- Gathers water and dirt from the pool floor and leads them up into a cleaner's filter tray.
- Datum: the centre of a port in the ceiling of the base's pocket. Forward is -y, up is +z; the pool floor lies at z = -53.
- The port is 64.7 mm wide and 36.7 long, with 4.3 mm corners, through a 3 mm ceiling. The tray's matching port starts right above and is lowered on from above, so the part must guide it and bridge the joint.
- Fixing point: a boss at y = +25, ending at z = -15, for one 4.2 mm screw driven from below.
- Room: 75 mm wide, from y = -90 to +35.
- The inlet's edge should run 15 to 20 mm above the floor, and must be protected from scraping.
- Flow: 8 m³/h, with leaves and sand.
- Load: 93 N from below, if the cleaner is set down on a kerb.
- Pool water; 40,000 a year.

The part must widen from the port to a low, long inlet. The hood is 70 mm wide and 94 mm long at its foot, with 2.4 mm walls, and its edge runs 18 mm above the floor. Its front is rounded, and its roof slopes up to the port so that leaves find no shelf.

A spigot rises 8 mm through the ceiling, so it reaches 5 mm into the tray. It has 0.3 mm of play a side, and its chamfered top leads the tray on. The throat is about 60 x 32 mm; 8 m³/h passes at 1.2 m/s, which carries sand.

Two skids along the sides stand 4 mm below the inlet's edge and take the scraping and the kerb. The screw sits in a deep well behind the hood, out of the flow.

I injection mould it in polypropylene, which resists pool water and slides well. The core forms passage, well and soles, all in one direction of draw.

The model, in build123d:

```python
"""Intake mouth."""

import math
from build123d import *

WALL = 3  # the base's ceiling
DRAFT = 1
LEDGE_Z = 56
PORT, PORT_W, PORT_L = (-88, -95), 64, 36
MOUTH_W, MOUTH_FRONT, MOUTH_LOW, MOUTH_WALL, SKID_LOW = 70, -170, 18, 2.4, 14
MOUTH_SCREW_Y, MOUTH_TAB_Z = PORT[1] + 25, 38


def tan(angle):
    return math.tan(math.radians(angle))


def drafted(outline, z0, z1, draft=DRAFT):
    """A prism from z0 to z1 that narrows by the draft. outline(inset) gives its section as a wire."""
    inset = abs(z1 - z0) * tan(draft)
    return Solid.make_loft([Pos(0, 0, z0) * outline(0), Pos(0, 0, z1) * outline(inset)], ruled=True)


def oblong(w, l, r):
    with BuildSketch() as sketch:
        RectangleRounded(w, l, r)
    return sketch.wire()


def block(w, l, r, z0, z1, draft=DRAFT, at=(0, 0)):
    """A box with round corners, w x l at z0, that narrows toward z1."""
    return Pos(*at) * drafted(lambda i: oblong(w - 2 * i, l - 2 * i, max(r - i, 0.3)), z0, z1, draft)


def post(d, z0, z1, draft=0.5, at=(0, 0)):
    """A round boss or core pin, d across at z0, that narrows toward z1."""
    plane = Plane((*at, z0), z_dir=(0, 0, 1 if z1 > z0 else -1))
    if not draft:
        return Solid.make_cylinder(d / 2, abs(z1 - z0), plane)
    return Solid.make_cone(d / 2, d / 2 - abs(z1 - z0) * tan(draft), abs(z1 - z0), plane)


def mouth_hood(wall):
    """The intake's hood, about the middle of its port at the ceiling of the base's pocket; with a wall, the passage."""
    front, low = MOUTH_FRONT - PORT[1] + wall, MOUTH_LOW - LEDGE_Z + WALL
    back, roof = PORT_L / 2 + 0.4 - wall * 0.9, -wall
    with BuildPart() as part:
        with BuildSketch(Plane.YZ) as side:
            Polygon((front, low - wall), (back + 0.6, low - wall), (back, roof), (-PORT_L / 2 - 3 + wall / 2, roof), (front + 0.3, low + 17 - wall), align=None)
            fillet(side.vertices().sort_by(Axis.X)[1], 14 - wall)
        extrude(amount=MOUTH_W, both=True)
        add(block(MOUTH_W - 2 * wall, 200, 1, low - wall - 1, 1), mode=Mode.INTERSECT)
    return part.solid()


def skid_side():
    """A skid seen from the side."""
    front, low = MOUTH_FRONT - PORT[1] - 2, SKID_LOW - LEDGE_Z + WALL
    with BuildSketch() as skid:
        Polygon((front, low), (PORT_L / 2, low), (PORT_L / 2 - 0.2, low + 7), (front + 14, low + 7), (front + 10, low + 20), (front + 0.4, low + 20), align=None)
        fillet(skid.vertices().sort_by(Axis.X)[0], 8)
        fillet(skid.vertices().group_by(Axis.Y)[-1].sort_by(Axis.X)[0], 7)
    return Plane.YZ.location * skid.face()


def mouth_screw_well():
    return post(9.8, MOUTH_LOW - LEDGE_Z + WALL - 1, MOUTH_TAB_Z - LEDGE_Z + WALL - 2.5, 1, (0, MOUTH_SCREW_Y - PORT[1]))


ceiling, screw = LEDGE_Z - WALL, (0, MOUTH_SCREW_Y - PORT[1])
with BuildPart() as skids:
    extrude(skid_side(), MOUTH_W, both=True)
    add(block(MOUTH_W + 2.4, 200, 1, SKID_LOW - ceiling - 1, 0), mode=Mode.INTERSECT)
    add(block(MOUTH_W - 3, 200, 1, SKID_LOW - ceiling - 1, 0), mode=Mode.SUBTRACT)
with BuildPart() as spigot:
    add(block(PORT_W + 0.1, PORT_L + 0.1, 4, -1, 8))
    chamfer(spigot.faces().sort_by(Axis.Z)[-1].edges(), 1.1, 2.4, reference=spigot.faces().sort_by(Axis.Z)[-1])
with BuildPart() as mouth:
    add([mouth_hood(0), spigot.part, skids.part, post(14, MOUTH_LOW - ceiling, MOUTH_TAB_Z - ceiling, 1, screw)])
    add([mouth_hood(MOUTH_WALL), block(PORT_W - 3.9, PORT_L - 3.9, 2, -4, 11), mouth_screw_well(), post(4.6, -30, -5, 0, screw)], mode=Mode.SUBTRACT)

result = mouth.solid()
```
